An X-ray detector panel sits in a floating case that gives way when it touches a patient. This part is the case's front shell. Datum: the beam axis and the shell's rear rim.

- Rear frame: 380 mm square with 32 mm corners, meeting the rim. Four M4 screws through it hold the shell by lugs bonded inside the side walls, 110 mm either side of their middle.
- Front: carries a carbon sheet 332 mm square, outer face 72 mm from the rim, with a flange 342 mm square behind it.
- An anti-scatter grid, 304 mm wide with a handle 8.8 mm thick, is drawn out through one wall. Its middle lies 27 mm from the rim; a finger must reach behind the handle. The grid stays with the panel when the shell gives, and its handle ends 183 mm from the beam axis, just inside the wall.
- A sensor tape lies inside all walls, 47 to 58 mm from the rim.
- Both neighbouring walls carry two keys, with leads 2 and 58 mm from the wall's middle, away from the grid's wall, 36 mm from the rim.
- A touch pushes it back 10 mm with 100 N.
- 120 a year, disinfected after each patient.

A light shell with rounded edges suits a part that meets patients, so this one is vacuum formed in ABS, 4 mm thick, with 3° walls and a 13 mm front radius. Everything else is routed or drilled, which needs no further tool at 120 a year.

The front window is 334 mm square: the carbon sheet drops in from behind with 1 mm all round, and its flange is bonded to the back of the edge, 4 mm wide. A touch pushes the flange off the edge, so the bond must run all round: 100 N on 5,400 mm² is 0.02 N/mm², which is little for an adhesive.

The grid's slot is 10 mm high, from 22 to 32 mm above the rim, and about 310 mm long inside. It passes the 304 mm grid and its 8.8 mm handle. Both ends are 4 mm higher. In the middle a notch rises to 46 mm for the finger and stops 1 mm short of the sensor tape.

Four 4 mm holes take the key leads through the side walls.

The part in CadQuery (millimetres):

```python
"""Lateral case front."""

import math
import cadquery as cq

WALL = 4
DRAFT = 3
SEAM = 0.09
LEAD_D = 4

CASE_HALF = 190
CASE_R = 32
CASE_FRONT = 72
PANEL_FACE = 166
GRID_Z = 45
GRID_HALF = 152
SLOT_W = 10
SLOT_END = 4
SLOT_CUTTER = 40
NOTCH_HALF = 12
NOTCH_H = 14


def pan(inset, z0, height, edge):
    """The form with this rim and edge radius, flat on top."""
    lean = math.radians(DRAFT)
    rims = []
    for z in (z0, height):
        offset = inset / math.cos(lean) + z * math.tan(lean)
        side = 2 * (CASE_HALF - offset)
        rim = cq.Sketch().rect(side, side).vertices().fillet(CASE_R - offset)
        rims.append(rim.moved(cq.Location(cq.Vector(0, 0, z))))
    return cq.Workplane("XY").placeSketch(*rims).loft(ruled=True).faces(">Z").edges().fillet(edge)


SLOT_LOW = CASE_FRONT - GRID_Z - SLOT_W / 2
KEY_HEIGHT = 36
KEYS = [(-2, 0), (-58, 0)]                     # on the walls beside the grid's slot, which is at +Y
# x0, x1, z of a disc cutter's run
SLOTS = [(12 - GRID_HALF, GRID_HALF - 12, SLOT_LOW),
         *[(side * (GRID_HALF - 14), side * (GRID_HALF - 12), SLOT_LOW + SLOT_END) for side in (-1, 1)],
         *[(-NOTCH_HALF, NOTCH_HALF, SLOT_LOW + NOTCH_H * k / 2) for k in (1, 2)]]

outside = pan(0, SEAM, CASE_FRONT, 13)
room = pan(WALL, -1, CASE_FRONT - WALL, 13 - WALL)
part = outside.cut(room)

window = (
    cq.Workplane("XY")
    .rect(2 * (PANEL_FACE + 1), 2 * (PANEL_FACE + 1))
    .extrude(CASE_FRONT + 10)
    .edges("|Z")
    .fillet(10)
)
part = part.cut(window)

lean = math.radians(DRAFT)
for side in (-1, 1):
    wall = cq.Plane(
        origin=(side * (CASE_HALF - KEY_HEIGHT * math.sin(lean)), 0, KEY_HEIGHT * math.cos(lean)),
        xDir=(0, 1, 0),
        normal=(side * math.cos(lean), 0, math.sin(lean)),
    )
    leads = cq.Workplane(wall).workplane(offset=1).pushPoints(KEYS).circle(LEAD_D / 2).extrude(-(WALL + 2))
    part = part.cut(leads)

for x0, x1, z in SLOTS:
    slot = (
        cq.Workplane("XY", origin=(0, 0, z))
        .center((x0 + x1) / 2, CASE_HALF + 8)
        .slot2D(abs(x1 - x0) + SLOT_CUTTER, SLOT_CUTTER)
        .extrude(SLOT_W)
    )
    part = part.cut(slot)

result = part
```
